Two circuit strips need a common carrier along the left side of a robot's lower deck, without new holes in the deck. One a year.

Coordinates: x left of the centre line, y back from the deck's front edge, heights above the deck, all in mm.
- Existing M3 screws to share: (35, 52.75), through a motor foot 1 thick, and (40, 150), where washers can make up height. The foot has an upright plate from x 39, ending at y 56.
- Upright strip: inner face at x 42.4, 3.2 holes at y 81.2 and 142.2, 7.5 high. It ends at y 146.
- Flat strip: M2 screws at (36.35, 90.2) and (33.8, 133.4), on 3 mm spacers, underside 5 high.
- A battery box fills the space up to x 12.

People push plugs into the upright strip from outside. Take 30 N, up to 2.5 mm above its holes, nearly all of it near one fixing.

One piece of 5052-H32 aluminium does it, in 1.5 mm sheet: a flat foot from screw to screw, with two tabs bent up for the upright strip.

The foot lies on the motor's foot at one end and on 1 mm of washers at the other, so it runs level, 1 mm above the deck. That gap takes the heads of the flat strip's M2 screws, which are countersunk from below. The foot's top is 2.5 mm up, where 3 mm spacers would lift the flat strip to 5.5. Its designer is asked for 2.5 mm spacers, or the 3 mm ones filed down by 0.5, to keep it at 5. Sheet and spacer together are then 4 mm, as they would be with 1 mm sheet, so the M2 screws needn't be longer.

The foot is 9.4 mm wide over most of its length. Beside the motor it narrows to x 38.2, clear of the upright plate at 39. That step is only 1.2 mm, so its outer corner has a 1 mm radius. The end holes are 3.4 mm, for some adjustment between two unrelated screws.

Each tab is 7 mm wide and 10.5 high, with its hole at 6.5. A 30 N push at the worst socket puts about 27 N on one tab at an 8.5 mm lever: about 230 N·mm. In 1 mm sheet that would be 230 N·mm / 1.17 mm³, about 200 MPa. 5052-H32 typically yields at about 195 MPa and is sure of only 160, so the push could bend a tab for good. That is why the sheet is 1.5 mm, which brings the tab to 230 N·mm / 2.63 mm³, about 90 MPa. The tabs still need a trial.

The part in build123d (millimetres):

```python
"""Strip rail. It carries the upright interface strip on two tabs and the flat power strip on two spacers.

x and y are the brief's; z is up from the foot's underside, which lies 1 mm above the deck.
"""

import math
from build123d import *

LAMINATE = 1.6
DECK_W, DECK_L = 100, 160
M3_HOLE, M2_HOLE = 3.2, 2.2
PILLAR_INSET = 10
AXLE_Y = 40.5
FOOT_HOLE_X, FOOT_HOLE_PITCH = 10.5, 24.5
SHEET, BEND_R = 1.5, 1  # in 1 mm sheet a push on a plug could bend a tab for good
ANGLE_R = 2.5  # top corners of the tabs
RAIL_X, RAIL_END, RAIL_NOSE, RAIL_R, RAIL_SINK_D = 30, 3.5, 7.5, 2, 3.4  # its inner edge; what stands round its end holes
RAIL_HOLE, RAIL_TAB_W, RAIL_TAB_H, RAIL_TAB_HOLE = 3.4, 7, 10.5, 6.5
RAIL_STEP_R = 1  # the step beside the motor is only 1.2 deep
GRID = 2.54
STRIP_GRID, STRIP_FACE_X, STRIP_Y, STRIP_BOLT_COLUMNS = (27, 8), 44, 111.7, (1, 25)
SOCKET_ROWS = (2, 3)
POWER_GRID, POWER_AT, POWER_POSTS = (20, 8), (30, 111.8), ((1, 1), (18, 2))
SIDES = (1, -1)


def grid(size, column, row):
    """A hole of a stripboard, from the board's middle."""
    return ((column - (size[0] - 1) / 2) * GRID, (row - (size[1] - 1) / 2) * GRID)


PILLARS = [(s * (DECK_W / 2 - PILLAR_INSET), y) for y in (PILLAR_INSET, DECK_L - PILLAR_INSET) for s in SIDES]
MOTOR_BOLTS = [(s * (FOOT_HOLE_X + k * FOOT_HOLE_PITCH), AXLE_Y + t * FOOT_HOLE_PITCH / 2) for t in SIDES for s in SIDES for k in (0, 1)]
STRIP_HOLES = [grid(STRIP_GRID, column, SOCKET_ROWS[0]) for column in STRIP_BOLT_COLUMNS]
RAIL_PILLAR = PILLARS[2]
RAIL_MOTOR_BOLT = MOTOR_BOLTS[1]
POWER_HOLES = [grid(POWER_GRID, *post) for post in POWER_POSTS]
RAIL_POSTS = [(POWER_AT[0] - y, POWER_AT[1] + x) for x, y in POWER_HOLES]


def bend_start(thick, bend=90):
    """How far from the outside corner the flat ends."""
    return (BEND_R + 1) * thick * math.tan(math.radians(bend / 2))


def tongue(width, start, length, corner, holes):
    """Holes are (x, distance from the corner, diameter)."""
    with BuildSketch() as outline:
        with Locations((0, start)):
            Rectangle(width, length - start, align=(Align.CENTER, Align.MIN))
        fillet(outline.vertices().group_by(Axis.Y)[-1], corner)
        for x, y, d in holes:
            with Locations((x, y)):
                Circle(d / 2, mode=Mode.SUBTRACT)
    return outline.sketch


def bent_leg(width, leg, thick, corner, holes, bend=90):
    """A leg with its bend. The outside corner lies along x, and the foot follows toward +y."""
    lean = Plane(origin=(0, 0, 0), x_dir=(1, 0, 0), z_dir=(0, -math.sin(math.radians(bend)), -math.cos(math.radians(bend))))
    start = bend_start(thick, bend)
    with BuildPart() as part:
        with BuildSketch(lean):
            add(tongue(width, start, leg, corner, holes))
        extrude(amount=-thick)
        with BuildSketch(Plane.XZ.offset(-start)):
            Rectangle(width, thick, align=(Align.CENTER, Align.MIN))
        revolve(axis=Axis((0, start, (BEND_R + 1) * thick), (-1, 0, 0)), revolution_arc=bend)
    return part.part


RAIL_FACE_X = STRIP_FACE_X - LAMINATE
RAIL_TABS = [STRIP_Y + x for x, _ in STRIP_HOLES]


def rail_corners():
    """The strip rail's foot, clockwise from its rear end: x, y and radius. The tabs stand on its 6th and 8th edge."""
    edge, (x0, y0), (x1, y1) = RAIL_FACE_X - bend_start(SHEET), RAIL_MOTOR_BOLT, RAIL_PILLAR
    tabs = [(edge, y + s * RAIL_TAB_W / 2, 0) for y in RAIL_TABS[::-1] for s in SIDES]
    ear, nose = tabs[0][1] + SHEET, x0 + M3_HOLE
    return [(RAIL_X, y1 + RAIL_END, RAIL_R), (x1 + RAIL_END, y1 + RAIL_END, RAIL_R), (x1 + RAIL_END, ear, RAIL_R), (edge - SHEET, ear, 0),
            (edge - SHEET, ear - SHEET, 0), *tabs, (edge, y0 + RAIL_NOSE, RAIL_STEP_R), (nose, y0 + RAIL_NOSE, 0), (nose, y0 - RAIL_END, RAIL_R),
            (RAIL_X, y0 - RAIL_END, RAIL_R)]


def flat_foot(corners):
    with BuildSketch() as foot:
        Polygon(*[corner[:2] for corner in corners[::-1]], align=None)
        for x, y, radius in corners:
            if radius:
                fillet(foot.vertices().sort_by_distance((x, y, 0))[0], radius)
    return foot.sketch


with BuildPart() as rail:
    with BuildSketch():
        add(flat_foot(rail_corners()))
        with Locations(RAIL_MOTOR_BOLT, RAIL_PILLAR):
            Circle(RAIL_HOLE / 2, mode=Mode.SUBTRACT)
    extrude(amount=SHEET)
    with Locations(*[Location((x, y, 0), (180, 0, 0)) for x, y in RAIL_POSTS]):
        CounterSinkHole(M2_HOLE / 2, RAIL_SINK_D / 2, counter_sink_angle=90)
    with Locations(*[Location((RAIL_FACE_X, y), 90) for y in RAIL_TABS]):
        add(bent_leg(RAIL_TAB_W, RAIL_TAB_H, SHEET, ANGLE_R, [(0, RAIL_TAB_HOLE, M3_HOLE)]))

result = rail.part
```
